One sliding piece must latch a drive-bay blank by itself when the blank is pushed in with under 30 N, hold a 30 N pull, and let go when a finger moves it 5.4 mm inward. Take x from the blank's middle, y forward from its tray and z from the latch axis. The bay wall's inner face is at x = 38. It is 1 mm thick, with cut-outs at z = ±2.45, 3 mm high, from y = 4.8 to 12.8; reach 4 mm or more into them. The housing ends at x = 37.8. Its track is 11 mm high and runs from y = 7 to 14.4 at x = −3.9; from there its walls open at 0.5° each toward the housing's end, and beyond x = 29.5 it opens back to y = 3.9. Behind the track the housing is hollow, 11.3 mm high, but for ribs; those at x 27.5 to 29.5, behind y = 6.7, leave 8.8 mm between them. The finger opening spans x 8.8 to 27.9. A spring of 5 mm bore at y = 10.5 pushes from x = −3.9 to 7.5 with 3 to 6 N, round a fixed 2 mm pip. 200,000 a year.

The bay's edge has to push this piece aside, so friction decides the material: acetal, moulded between two plates.

Two teeth, 2.3 mm high, reach x = 42.8, which is 4.8 mm past the wall's face. Their ramps are at 40 degrees; at 35 the tooth would outgrow the 8 mm cut-out. At a friction of 0.2 the push is 6/(cot 51.3° − 0.2) = 10 N. It climbs steeply with friction, so it needs a trial. The holding face is square as far as x = 39.5, past the 1 mm wall, and relieved beyond.

A bar 3 mm high runs behind the finger opening to a hollow button, whose face leans over to a lip for pulling. That leaves the finger 12.4 mm at rest.

Two barbs spring from the bar, give 1 mm each on the way in and then stop against the ribs. A 4.6 mm spigot, 4 mm long, seats the spring and meets the pip after 5.4 mm.

CAD program (CadQuery, mm):

```python
"""Latch slider."""

from math import atan2, cos, pi, radians, sin, tan
import cadquery as cq

DRAFT = 0.5
SLOPE = tan(radians(DRAFT))
MID = 7.8  # height of the latch's axis over the tray's underside
WALL = 1.5
INSIDE_R = 0.4
EDGE_R = 0.3
BEZEL_H = 2 * MID
FACE_Y = 16
POCKET_Y, POCKET_DRAFT = 10.5, 3
RIB = 1.2
CHANNEL_X = -3.9
STOP_RIB = (27.5, 29.5)
STROKE, PLAY = 5.4, 0.25  # draws the teeth 0.4 inside the housing's end
AXIS_Y = POCKET_Y  # the spring's axis and the mould's parting
BACK_Y, BAR_Y, BAR_H = 4.2, 7.7, 3
TOOTH_H, TOOTH_PITCH = 2.3, 4.9
TOOTH_ROOT, TOOTH_TIP, TOOTH_LAND = 37, 42.8, 0.6  # the ramp begins inside the tray's side
RAMP, RELIEF, HOLD_X = 40, 15, 39.5  # degrees of the lead-in, and of the relief beyond the square holding face
TIP_Y = BACK_Y + (TOOTH_TIP - TOOTH_ROOT) / tan(radians(RAMP))
HOLD_Y = TIP_Y + TOOTH_LAND + (TOOTH_TIP - HOLD_X) * tan(radians(RELIEF))
WEB_X, WEB_Y = 37.6, (6.7, 14.45)
HEAD_X, SLIPPER_X, SLIPPER_H = 29.5, (32, 35), 11
BUTTON, BUTTON_Y, BUTTON_H = (7.5, 14.5), (7.2, 14.25), 10.6
HOOK, HOOK_GAP = (BUTTON[1] + 1, 13.2), 4.2  # the button's face leans over to a lip for the pulling finger
BARB_X, BARB_KNEE, BARB_CROTCH, BARB_TIP = 16.5, (19, 4), (20, 2.6), (4.3, 5.4)
SCOOP = [(BUTTON[1], AXIS_Y), (BARB_X, BAR_Y), (28.5, BAR_Y), (SLIPPER_X[0], AXIS_Y)]  # room for the finger
SPRING_L = BUTTON[0] - CHANNEL_X
PILOT_D, PIP_L = 4.6, 2  # a pip of the housing and a spigot of the slider seat the spring, and meet to end the stroke
SPIGOT_L = SPRING_L - STROKE - PIP_L


def forward(y):
    """Workplane that faces the aisle; its own y points down."""
    return cq.Workplane(cq.Plane(origin=(0, y, 0), xDir=(1, 0, 0), normal=(0, 1, 0)))


def backward(y):
    """Workplane that faces the backplane; its own y points up."""
    return cq.Workplane("XZ", origin=(0, y, 0))


def room(plane, span, height, depth, draft=DRAFT, middle=0):
    """A drafted block over a span of x."""
    return (
        plane.moveTo(sum(span) / 2, middle)
        .rect(span[1] - span[0], height)
        .extrude(depth, taper=draft)
    )


def both_ways(span, height, depth, middle=0):
    """A block of the slider over spans of x and y, drafted to both sides of its parting plane."""
    return room(forward(AXIS_Y), span, height, depth[1] - AXIS_Y, middle=-middle).union(
        room(backward(AXIS_Y), span, height, AXIS_Y - depth[0], middle=middle)
    )


def under_hook():
    """What lies behind the button's lip."""
    return (
        cq.Workplane("XY", origin=(0, 0, -BUTTON_H))
        .polyline([(BUTTON[1] - AXIS_Y * SLOPE, 0), (BARB_X, 0), (HOOK[0] + EDGE_R, HOOK[1]), HOOK, (BUTTON[1], AXIS_Y)])
        .close()
        .extrude(2 * BUTTON_H)
    )


def hook_gap(back):
    """Parts the lip, so that the mould reaches through to the bar."""
    return room(backward(FACE_Y), (BUTTON[1] - EDGE_R, BARB_KNEE[0]), HOOK_GAP, FACE_Y - back, POCKET_DRAFT)


# Teeth and bar, cut to one outline
slider = room(backward(AXIS_Y), (BUTTON[1] - WALL, SLIPPER_X[0]), BAR_H, AXIS_Y - BACK_Y)
for side in (1, -1):
    slider = slider.union(both_ways((HEAD_X, TOOTH_TIP + 1), TOOTH_H, (BACK_Y, HOLD_Y), side * TOOTH_PITCH / 2))
outline = (
    cq.Workplane("XY", origin=(0, 0, -BEZEL_H))
    .polyline([(0, BACK_Y), (TOOTH_ROOT, BACK_Y), (TOOTH_TIP, TIP_Y), (TOOTH_TIP, TIP_Y + TOOTH_LAND), (HOLD_X, HOLD_Y),
               (SLIPPER_X[1], HOLD_Y), *SCOOP[::-1], (0, AXIS_Y)])
    .close()
    .extrude(2 * BEZEL_H)
    .edges("|Z and >X")
    .fillet(EDGE_R)
)
slider = slider.intersect(outline)

# The web runs on the track's front wall, two slippers on its upper and lower wall
slider = slider.union(both_ways((WEB_X - RIB, WEB_X), TOOTH_PITCH, WEB_Y))
slipper = (SLIPPER_H - TOOTH_PITCH) / 2
for side in (1, -1):
    slider = slider.union(room(backward(AXIS_Y), SLIPPER_X, slipper, WALL, middle=side * (SLIPPER_H - slipper) / 2))

# Barbs, with a rounded crotch
crotch_x, crotch_z = BARB_CROTCH
lean = atan2(BARB_TIP[0] - crotch_z, STOP_RIB[0] - crotch_x)
trim = 2 * INSIDE_R * tan((pi / 2 - lean) / 2)  # from the crotch's corner to the ends of its arc
arc_x, arc_z = crotch_x + trim * cos(lean), crotch_z + trim * sin(lean)
barbs = (
    backward(BAR_Y)
    .moveTo(crotch_x, trim - crotch_z)
    .lineTo(crotch_x, crotch_z - trim)
    .tangentArcPoint((arc_x, arc_z), relative=False)
    .lineTo(STOP_RIB[0], BARB_TIP[0])
    .lineTo(STOP_RIB[0], BARB_TIP[1])
    .lineTo(*BARB_KNEE)
    .lineTo(BARB_X, BAR_H / 2)
    .lineTo(BARB_X, -BAR_H / 2)
    .lineTo(BARB_KNEE[0], -BARB_KNEE[1])
    .lineTo(STOP_RIB[0], -BARB_TIP[1])
    .lineTo(STOP_RIB[0], -BARB_TIP[0])
    .lineTo(arc_x, -arc_z)
    .tangentArcPoint((crotch_x, trim - crotch_z), relative=False)
    .close()
    .extrude(BAR_Y - BACK_Y, taper=DRAFT)
)
slider = slider.union(barbs)

# Button with its lip, hollow from behind
back, front = BUTTON_Y
hollow = (
    room(forward(back), (BUTTON[0] + WALL, BUTTON[1] - WALL), BUTTON_H - 2 * WALL, front - WALL - back)
    .edges("not <Y")
    .fillet(INSIDE_R)
)
button = (
    both_ways((BUTTON[0], HOOK[0]), BUTTON_H, BUTTON_Y)
    .edges(">Y")
    .fillet(EDGE_R)
    .cut(under_hook())
    .cut(hook_gap(AXIS_Y))
    .cut(hollow)
)
slider = slider.union(button)

# A cross of ribs with a tapered nose, which stands in the spring's end
seat = cq.Workplane("ZY", origin=(BUTTON[0] + PLAY, AXIS_Y, 0))
cross = seat.rect(2 * PILOT_D, RIB).extrude(PLAY + SPIGOT_L).union(seat.rect(RIB, 2 * PILOT_D).extrude(PLAY + SPIGOT_L))
pilot = (
    seat.circle(PILOT_D / 2)
    .extrude(PLAY + SPIGOT_L)
    .faces("<X")
    .edges()
    .chamfer(RIB / 2)
    .intersect(cross)
)
slider = slider.union(pilot)

result = slider
```
